- Passes the clamping force of a locknut to the inner rings of a preloaded bearing pair on a spindle.
- Datum: the rear face of the rear inner ring. That ring is 15 mm inside and about 17.9 mm outside; the outer ring stands still, and its end face begins at 21.6 mm.
- Behind the datum the 15.002 mm journal runs on for 1 mm. A 13.6 mm groove follows, and an M15 x 0.5 thread runs from 2.5 to 6 mm, the last 0.5 mm chamfered.
- The locknut is 19.5 mm across and 4 mm long.
- Thrust up to 400 N, on top of the clamping force, at 3,000 rpm.
- Light oil, closed housing. Quantity: 1,500 a year.

The locknut cannot screw over the end of the journal, so it cannot reach the inner ring by itself. A plain ring bridges the gap.

The outside is 17.5 mm, within the inner ring. The length is 2 mm: half sits on the journal and half bridges the groove, and the locknut still has 3 mm of its length on full thread. The bore is 15.05 mm, an easy slide, with a 0.3 mm chamfer at the bearing end. That leaves π/4 x (17.5² - 15.65²) = 48 mm² of contact, or 8 MPa from 400 N.

It is turned from free-cutting steel, parted and ground parallel, because a wedge-shaped ring would tilt the bearings as the nut is tightened. It is blackened against rust.

The model, in build123d:

```python
"""Bearing collar."""

import math
from build123d import *

def steps(*rows, start=0):
    """A turned contour (radius, z) from rows (diameter, length, chamfer in front, chamfer behind). A bore's chamfers are negative."""
    points, z = [], start
    for d, length, front, rear in ((*row, 0, 0)[:4] for row in rows):
        points += [(d / 2 - front, z)] * bool(front) + [(d / 2, z - abs(front))]
        z -= length
        points += [(d / 2, z + abs(rear))] + [(d / 2 - rear, z)] * bool(rear)
    return points


EDGE = 0.3
THRUST_BORE = 15
SHAFT_D = 17.5
COLLAR_L = 2
COLLAR_OUTSIDE, COLLAR_INSIDE = steps((SHAFT_D, COLLAR_L)), steps((THRUST_BORE + 0.05, COLLAR_L, -EDGE))


def half_section(outside, inside=None):
    """The sketch of a turned shape, between two contours."""
    inside = inside or [(0, outside[0][1]), (0, outside[-1][1])]
    points = outside + inside[::-1]
    with BuildSketch(Plane.XZ) as sketch:
        Polygon(*[p for p, q in zip(points, points[1:] + points[:1]) if math.dist(p, q) > 1e-6], align=None)
    return sketch.sketch


with BuildPart() as collar:
    revolve(half_section(COLLAR_OUTSIDE, COLLAR_INSIDE), Axis.Z)

result = collar.part
```
